A bought swivel caster has to be carried under the front end of a lift's leg. Its top plate measures 100 × 115 mm, with holes for M8 on a 76 mm square, and its wheel sweeps a circle of 78 mm radius. The leg is a steel tube 50 mm wide and 75 mm high, cut away below to make room for the caster. Measured from the swivel axis, the cut leaves a flat underside from 11 mm ahead to 69 mm behind; from there it slopes down at 45° for another 54 mm of depth, with a 20 mm radius in the corner. The cut leaves the tube open underneath. The wheel pushes up with as much as 1.9 kN. The yearly number is 3,000, used on wet and dusty floors.

Cut open, the leg's end is a weak channel just where the wheel's force bends it. One piece can both carry the caster and close the tube again: a 6 mm S355 plate with a tongue that follows the cut.

The plate copies the caster's 100 × 115 mm and has four 9 mm holes. These lie 38 mm off the middle, so bolt heads clear the 50 mm tube. The tongue is 56 mm wide, which leaves a 3 mm ledge on each side for the weld. It bends down 45° and runs 74 mm along the slope. The inside radius is 14 mm, so the outer face has 20 mm and beds into the leg's corner.

It is laser-cut flat, bent once, welded on and powder-coated. The tongue slopes away from the wheel, which swivels freely.

The part in OpenSCAD (millimetres):

```openscad
// Front caster plate.

$fn = 96;

PLATE_T = 6;
LEG_X = 348;
LEG_REACH = 815;
TOE_L = 80;
TOE_R = 20;
TONGUE = [56, 74];
PIVOT_Y = -53;
CASTER_PLATE = [100, 115];
CASTER_HOLES = 76;
FRONT_CASTER = [LEG_X, -857];
BEND = PLATE_T / 2 * tan(22.5);
TONGUE_KNEE = [PIVOT_Y - LEG_REACH + TOE_L - FRONT_CASTER[1] - BEND, PLATE_T / 2];
TONGUE_END = TONGUE_KNEE + TONGUE[1] * [cos(45), -sin(45)];
END_OFFSET = PLATE_T / 2 * sin(45);

// Common centre of the inner and outer bend radii
BEND_CENTER = [TONGUE_KNEE[0] - BEND - (TOE_R - PLATE_T) * tan(22.5), PLATE_T - TOE_R];

function arc(center, r, from, to, steps = $fn / 8) =
    [for (i = [0 : steps])
        let (a = from + (to - from) * i / steps)
        center + r * [cos(a), sin(a)]];

module plate() {
    linear_extrude(PLATE_T)
        difference() {
            offset(r = 5) offset(delta = -5)
                square(CASTER_PLATE, center = true);
            for (x = [-1, 1], y = [-1, 1])
                translate([x, y] * CASTER_HOLES / 2)
                    circle(d = 9);
        }
}

module tongue() {
    rotate([90, 0, 90])
        linear_extrude(TONGUE[0], center = true)
            polygon(concat(
                [[0, 0]],
                arc(BEND_CENTER, TOE_R - PLATE_T, 90, 45),
                [
                    TONGUE_END - [END_OFFSET, END_OFFSET],
                    TONGUE_END + [END_OFFSET, END_OFFSET]
                ],
                arc(BEND_CENTER, TOE_R, 45, 90),
                [[0, PLATE_T]]
            ));
}

union() {
    plate();
    tongue();
}
```
